A robot vacuum's drive wheel needs a centre that joins a soft tyre to a serrated brass insert, 8 mm across and 9 mm long with a 2 mm groove at mid-length. With z = 0 at the tyre's middle plane and the robot's housing toward -z, the insert lies from z = 0.7 to 9.7; the tyre is 18 mm wide, has a relaxed bore of 55.4 mm with four 2 mm wide key slots, and is recessed 1.4 mm deep to 59.2 mm at both sides. A fixed ring 51.6 mm across reaches in from the housing to z = -7, and a 13.4 mm boss to z = -5.3. The wheel carries 20 N, knocks of 60 N and 0.77 N m at stall, and 400,000 are made yearly.

The hub must turn free round the housing's ring and boss, so it is a cup, open toward the housing, with a disc on the outer side. I mould it in ABS around the brass insert. The melt fills the serrations and groove, which lock it against turning and pulling out. At stall the shear there is about 1 MPa.

The rim is 56.6 mm across, so it stretches the tyre by 2%. Four ribs 1 mm high enter the key slots and carry the torque, so drive does not depend on friction alone. Flanges of 59 mm on both sides keep the tyre from walking off. It has to stretch only 6.5% to pass over one.

The rim wall is 1.8 mm, which leaves 0.7 mm around the fixed ring. Six ribs of 1.1 mm tie the 12.4 mm centre boss to the rim. The seat between the flanges is an undercut, so the mould has two slides.

The part in CadQuery (millimetres):

```python
"""Hub."""

import math
import cadquery as cq

DRAFT, FULL_DRAFT = 0.6, 1  # degrees: on the ribs and the centre boss; inside the rim
LEAN, FULL_LEAN = (math.tan(math.radians(angle)) for angle in (DRAFT, FULL_DRAFT))


def polar(radius, angle):
    return radius * math.cos(math.radians(angle)), radius * math.sin(math.radians(angle))


LEAD_IN = 0.3
TYRE_WIDTH = 18
HUB_D, HUB_FLANGE, HUB_CROWN, HUB_CREASE_R, HUB_DISH = 59, 1.4, 1, 14.5, 0.3
RIM_D, HUB_WALL, HUB_BOSS_D, HUB_RIBS, HUB_RIB, HUB_RIB_END = 56.6, 1.8, 12.4, 6, 1.1, 1.5
KEYS, KEY_WIDTH, KEY_HEIGHT = 4, 2, 1  # ribs that drive the tyre
INSERT_D, INSERT_LENGTH, INSERT_GROOVE_D, INSERT_GROOVE, SERRATIONS, SERRATION = 8, 9, 6.8, 2, 24, 0.25
INSERT_RING = 0.25
KNURL_GRIP = SERRATION / 2  # the melt fills the serrations; the hub is drawn down to the insert's blank only
INSERT_TOP = TYRE_WIDTH / 2 + HUB_CROWN - HUB_DISH


def level(z):
    return cq.Workplane("XY", origin=(0, 0, z))


def boss(d, foot, tip, lean=LEAN):
    """Drafted round boss or cored hole: d at the height foot, narrowing toward the height tip."""
    wide, narrow = d / 2, d / 2 - abs(tip - foot) * lean
    low, high = (wide, narrow) if tip > foot else (narrow, wide)
    cone = cq.Solid.makeCone(low, high, abs(tip - foot), cq.Vector(0, 0, min(foot, tip)))
    return cq.Workplane(obj=cone)


def make_insert_body(depth=SERRATION):
    """The insert's outside, in the wheel's frame: two serrated bands with a groove between them."""
    foot = INSERT_TOP - INSERT_LENGTH
    points = [polar(INSERT_D / 2 - depth * (k % 2), k * 180 / SERRATIONS) for k in range(2 * SERRATIONS)]
    body = level(foot).polyline(points).close().extrude(INSERT_LENGTH)
    groove = (
        level(foot + (INSERT_LENGTH - INSERT_GROOVE) / 2)
        .circle(INSERT_D)
        .circle(INSERT_GROOVE_D / 2)
        .extrude(INSERT_GROOVE)
    )
    return body.cut(groove)


def rim(radius):
    """The hub's rim with the ribs that drive the tyre."""
    width = TYRE_WIDTH - 2 * HUB_FLANGE
    keys = (
        cq.Workplane("XY")
        .polarArray(RIM_D / 2 + KEY_HEIGHT - HUB_WALL, 0, 360, KEYS)
        .box(HUB_WALL, KEY_WIDTH, width, centered=(False, True, True))
    )
    return level(-width / 2).circle(radius).extrude(width).union(keys)


side = TYRE_WIDTH / 2
shoulder, crown, foot = side - HUB_FLANGE, side + HUB_CROWN, INSERT_TOP - INSERT_LENGTH
inside = RIM_D / 2 - HUB_WALL

# A second flange keeps the tyre from walking toward the housing
hub = rim(RIM_D / 2).union(level(-side).circle(HUB_D / 2).extrude(HUB_FLANGE))
hub = hub.faces("<Z").edges().chamfer(LEAD_IN)
hub = hub.cut(boss(2 * inside, -side, shoulder, FULL_LEAN))

plate = (
    cq.Workplane("XZ")
    .polyline([
        (0, INSERT_TOP), (0, INSERT_TOP - HUB_WALL), (HUB_CREASE_R, crown - HUB_WALL),
        (inside + 0.3, shoulder - 0.3), (inside + 0.3, shoulder),
        (HUB_D / 2, shoulder), (HUB_D / 2, side), (HUB_CREASE_R, crown), (INSERT_D / 2 + 0.5, INSERT_TOP),
    ])
    .close()
    .revolve(360, (0, 0), (0, 1))
)
hub = hub.union(plate)
hub = (
    hub.edges("%CIRCLE")
    .filter(lambda e: abs(e.Center().z - side) < 1e-4)
    .fillet(0.3)
)

# Ribs and centre boss
ribs = (
    level(side - 0.3)
    .polarArray(HUB_BOSS_D / 2 - 1, 15, 360, HUB_RIBS)
    .rect(inside - HUB_BOSS_D / 2 + 1.6, HUB_RIB, centered=(False, True))
    .extrude(HUB_RIB_END - side + 0.3, taper=DRAFT)
)
hub = hub.union(ribs).union(boss(HUB_BOSS_D, side, foot))
hub = hub.cut(make_insert_body(KNURL_GRIP))

ring = (
    cq.Workplane("XZ")
    .moveTo(INSERT_D / 2 + INSERT_RING, INSERT_TOP)
    .polygon(4, INSERT_RING * math.sqrt(2))
    .revolve(360, (0, 0), (0, 1))
)
result = hub.cut(ring)
```
